- An eating spoon that swings 180 degrees and packs over a handle's grip.
- Datum: its 2.6 mm pivot pin and the inside face of the channel's outer wall. With the spoon open, x points to its tip and y to the handle's back. The handle ends at x = 9.
- The channel is 2.8 mm deep, but a 1.6 mm blade folds past on the inner side. On the pin, a 6 mm washer 1.6 mm thick fills the depth beside the tang.
- A spring bears on the tang: face at y = 4, from x = -10.4 to its end at 3.8, which is the open stop. Lift it by only 0.5 mm, since the blade bends the same spring.
- Shut, the neck passes a notch 18.4 to 25.6 mm from the pivot, open at the front and closed at y = 1.1. The frame there stands 2.3 mm above the datum face, the grip's middle 3.1 mm.
- Packed head: up to 35 mm wide, 17 mm above the datum face, 79 mm from the pivot.
- 20 N at the tip; at least 50 mm reach past the handle.
- Hot food, acid, washing. 200,000 a year.

The blade leaves 1.2 mm, so that is the sheet for the whole spoon. With 20 N at the tip, the 4.4 mm neck sees 20 x 51.3 / (4.4 x 1.2² / 6) = 970 MPa at the start of the crank, about 1,120 on the inside of the bend. Hardened 420 stainless yields near 1,250; it is pressed soft and hardened afterwards.

The tang has flats 4 mm from the pivot and a 4.5 mm heel, which gives the 0.5 mm lift. The crank starts 18.9 mm out and climbs at 39 degrees, passing about 0.9 mm above the frame at the notch's far edge.

The bowl is egg-shaped, 31 mm wide, and its hollow faces the grip when folded, so it arches over the pad. Its tip lies 61 mm past the handle. At the widest place the section falls about 6 mm from crown to rim. That is shallow enough to press from one sheet, but it makes a small mouthful of soup.

The outline is cut straight down through the sloping sheet, which alone would leave a bare edge of about 50 degrees on the hollow's side, and that goes into the mouth. So both edges of the bowl are rounded to 0.4 mm, from x = 26 to the tip, and polished. The neck behind keeps its square edges, as it needs its full section; the polishing blends the end of the rounding into them.

The model, in CadQuery:

```python
"""Spoon, open, with its pivot at x = y = 0. z points out of the handle from the tang's inner face, so the brief's datum face is at z = 1.2."""

from math import cos, hypot, radians, sin, sqrt
import cadquery as cq

WIDTH = 19.5
HOLE_D = 2.7
UTENSIL_T = 1.2
FLAT, SHOULDER, RELIEF, CORNER_R = 4, 3.8, 0.25, 0.4  # from the pivot to the spring's face and to its end
SHORT_HEEL = 4.5
UTENSIL_SHOULDER, NECK_FROM, NECK_TO, NECK_Y, NECK_W = 6.4, 16, 24, 2.4, 4.4
SPOON_STEP, STEP_R, NECK_R = 9.8, 0.8, 1.5
CRANK_X = 18.9
CRANK_R = 3
SPOON_CRANK = 39
FORM_FROM, FORM_W = -8, 17.5  # the formed sheet, before its outline is cut
BOWL_BACK, BOWL_END = [(33, 12), (48, 15.6), (76, 4)], -40  # centre line, and its slope past the tip
BOWL_DROP = [0, 2, 7, 8, 7.8, *[7.6] * 6]  # at FORM_W to each side, at even steps along the centre line
BOWL_RIM = [(NECK_TO, NECK_W / 2), (30, 4.2), (34, 9.5), (40, 14), (50, 15.6), (63, 10.8), (70.2, 0)]
RIM_FROM, RIM_R = NECK_TO + 2, 0.4  # the bowl's edges are rounded for the mouth from here to the tip


def on_arc(start, radius, angle):
    """The point this many degrees along an arc that leaves start along +x and turns left."""
    a = radians(angle)
    return start[0] + radius * sin(a), start[1] + radius * (1 - cos(a))


def spoon_outline():
    """Tang, step and neck, and a head that is symmetric about the neck."""
    corner = sqrt(SHORT_HEEL**2 - FLAT**2)
    front, back = NECK_Y - NECK_W / 2, NECK_Y + NECK_W / 2
    kick = (SPOON_STEP, -FLAT)
    upper_rim = [(x, NECK_Y + y) for x, y in BOWL_RIM]
    lower_rim = [(x, NECK_Y - y) for x, y in reversed(BOWL_RIM)]
    return (
        cq.Workplane("XY", origin=(0, 0, -WIDTH))
        .moveTo(SHOULDER + 1, UTENSIL_SHOULDER)
        .spline([(NECK_FROM, back)], tangents=[(1, 0), (1, 0)], scale=False, includeCurrent=True)
        .lineTo(NECK_TO, back)
        .spline(upper_rim, tangents=[(1, 0), (0, -1)], scale=False)
        .spline(lower_rim, tangents=[(0, -1), (-1, 0)], scale=False)
        .lineTo(SPOON_STEP + NECK_R, front)
        .lineTo(*on_arc(kick, STEP_R, 80))
        .threePointArc(on_arc(kick, STEP_R, 40), kick)
        .lineTo(SHOULDER, RELIEF - FLAT)
        .lineTo(-corner, -FLAT)
        .threePointArc((-SHORT_HEEL, 0), (-corner, FLAT))
        .lineTo(SHOULDER, FLAT - RELIEF)
        .lineTo(SHOULDER, UTENSIL_SHOULDER)
        .close()
        .extrude(2 * WIDTH)
        .edges(cq.selectors.BoxSelector((SHOULDER - 0.5, FLAT - 1, -1), (SHOULDER + 0.5, UTENSIL_SHOULDER + 1, 1)))
        .fillet(CORNER_R)
        .edges(cq.selectors.NearestToPointSelector((SPOON_STEP + NECK_R, front, 0)))
        .fillet(NECK_R)
    )


def spoon_form():
    # Tang, crank and bowl are pressed in one thickness, so the rim is no thinner than the tang
    t = UTENSIL_T
    inside, outside = CRANK_R - t / 2, CRANK_R + t / 2
    foot = on_arc((CRANK_X, t), inside, SPOON_CRANK)
    strip = (
        cq.Workplane("XZ")
        .moveTo(FORM_FROM, 0)
        .lineTo(CRANK_X, 0)
        .threePointArc(on_arc((CRANK_X, 0), outside, SPOON_CRANK / 2), on_arc((CRANK_X, 0), outside, SPOON_CRANK))
        .lineTo(*foot)
        .threePointArc(on_arc((CRANK_X, t), inside, SPOON_CRANK / 2), (CRANK_X, t))
        .lineTo(FORM_FROM, t)
        .close()
        .extrude(FORM_W, both=True)
    )

    slopes = [(cos(radians(way)), sin(radians(way))) for way in (SPOON_CRANK, BOWL_END)]
    back = cq.Workplane("XZ").spline([foot, *BOWL_BACK], tangents=slopes, scale=False).val()
    sections = []
    for k, drop in enumerate(BOWL_DROP):
        along = k / (len(BOWL_DROP) - 1)
        length = hypot(2 * drop, FORM_W)
        inner_x, inner_y = FORM_W - 2 * drop * t / length, -drop - FORM_W * t / length
        plane = cq.Plane(origin=back.positionAt(along), xDir=(0, 1, 0), normal=back.tangentAt(along))
        section = (
            cq.Workplane(plane)
            .spline([(-FORM_W, -drop), (0, 0), (FORM_W, -drop)])
            .lineTo(inner_x, inner_y)
            .spline([(0, -t), (-inner_x, inner_y)], includeCurrent=True)
            .close()
        )
        sections.append(section.val())
    bowl = cq.Workplane(obj=cq.Solid.makeLoft(sections))
    return strip.union(bowl).translate((0, NECK_Y, 0))


def round_rim(blank):
    """Round both edges of the bowl. The neck keeps its full section, and polishing blends the two."""
    room = cq.Workplane("XY", origin=(RIM_FROM, 0, 0)).box(4 * WIDTH, 4 * WIDTH, 4 * WIDTH, centered=(False, True, True))
    bowl = (
        blank.intersect(room)
        .edges(cq.selectors.BoxSelector((RIM_FROM + 1, -WIDTH, 0), (BOWL_RIM[-1][0] - 1, WIDTH, WIDTH)))
        .fillet(RIM_R)
    )
    return blank.cut(room).union(bowl)


form = spoon_form()
outline = spoon_outline()

result = (
    round_rim(form.intersect(outline))
    .faces("<Z")
    .workplane(origin=(0, 0, 0))
    .hole(HOLE_D)
)
```
